One latch locks both blades of a pocket cigar cutter. Datum: the plane where the blades touch, z forward, x from the centreline.

- The front and rear blades, each 0.8 mm thick, push in opposite directions across the latch with 7.6 N each.
- The front blade offers a notch at x 13.4 to 15.8 on each side; the rear one a T-slot, x 7.8 to 15.8, with a stem slot at x 10.65 to 13.15. Both are 2.4 mm high.
- Pushed back, the latch frees both blades. It stops against the housing at z 5 in front, and in 5.2 mm pockets at x ±11.8 with floors at z −5.5.
- A spring stands in each pocket: 4.5 mm outside, 3.8 mm inside, 4.5 mm long at rest.
- Housing slots are 1.77 mm wide at the narrowest.
- If the front blade arrives last, its tips, 0.65 mm in front of the datum, must push the latch back without freeing the rear blade.
- A button at the centre can take 100 N.

Everything lies in one plane, so the latch can be a flat yoke, blanked in one stroke from 1.52 mm strip: a bar, two stems, and on each a foot and a spring finger.

The feet reach from z −1 to 1. The front blade is free after 1.0 mm and the rear one after 1.8 mm. The fingers end at z −3.3 and land on the pocket floors after 2.2 mm, 0.4 mm later. They are 3.3 mm wide and fit inside the springs, which push on the backs of the feet.

Only the outer halves of the feet, beyond x 13.05, get a ground 25 degree lead-in. It drops to z 0.4, below the arriving tips. The inner halves stay square, so the rear blade is still held over its whole thickness when the front one has pushed the latch back 1.0 mm.

At 100 N the 1.9 mm deep bar sees up to 100 × 23.8 / 4 = 595 N·mm, or 650 MPa. That calls for hardened steel, here stainless 420.

The model, in FreeCAD:

```python
"""Pawl, drawn lying flat: y runs forward from the plane where the blades touch, z through the thickness."""

from math import radians, tan
import FreeCAD as App
import Part
from FreeCAD import Vector

button_travel = 2.2
pawl_t = 1.52
pawl_limb = 1.9
pawl_top = 5
stem_x = 11.9
foot_in, foot_out, foot_top, foot_back, finger_w = 8.4, 15.2, 1, -1, 3.3
ramp_start, ramp_land, ramp_slope = 13.05, 0.2, 25
finger_x = (foot_in + foot_out) / 2
pocket_depth = 5.5


def mirrored(corners):
    return [(-x, y, r) for x, y, r in reversed(corners)]


def prism(points, direction):
    return Part.Face(Part.makePolygon(points + points[:1])).extrude(direction)


def rounded(corners, thickness):
    """A plate through corners given as (x, y, radius)."""
    plate = prism([Vector(x, y, 0) for x, y, r in corners], Vector(0, 0, thickness))
    for x, y, r in corners:
        middle = Vector(x, y, thickness / 2)
        edge = min(plate.Edges, key=lambda e: e.CenterOfMass.distanceToPoint(middle))
        plate = plate.makeFillet(r, [edge])
    return plate


def bevel_section(at, land, angle):
    """What a wheel takes off an edge at that x: the bevel starts at the height land and slopes toward +x; a negative angle is the underside's."""
    top = land + 4 * tan(radians(angle))
    return [(at, land), (at + 4, top), (at - 0.5, top), (at - 0.5, land)]


def pawl_corners():
    """The yoke as (x, y, radius): a bar, and on each side a stem, a foot and a spring finger.
    A foot's inner half, which is square, holds the rear blade; its outer half holds the front one."""
    s0, s1, tip, r = stem_x - pawl_limb / 2, stem_x + pawl_limb / 2, button_travel - pocket_depth, 0.4
    f0, f1 = finger_x - finger_w / 2, finger_x + finger_w / 2
    side = [(s1, pawl_top, 2 * r), (s1, foot_top, r), (foot_out, foot_top, r), (foot_out, foot_back, r), (f1, foot_back, r / 2), (f1, tip, 2 * r),
            (f0, tip, 2 * r), (f0, foot_back, r / 2), (foot_in, foot_back, r), (foot_in, foot_top, r), (s0, foot_top, r), (s0, pawl_top - pawl_limb, 2 * r)]
    return side + mirrored(side)


pawl = rounded(pawl_corners(), pawl_t)

# lead-in for the front blade's tips, on the outer halves only
ramp = prism(
    [Vector(-ramp_start, -x, z) for x, z in bevel_section(-foot_top, ramp_land, 90 - ramp_slope)],
    Vector(-foot_out, 0, 0),
)

result = pawl.cut(ramp).cut(ramp.mirror(Vector(0, 0, 0), Vector(1, 0, 0)))
Part.show(result)
```
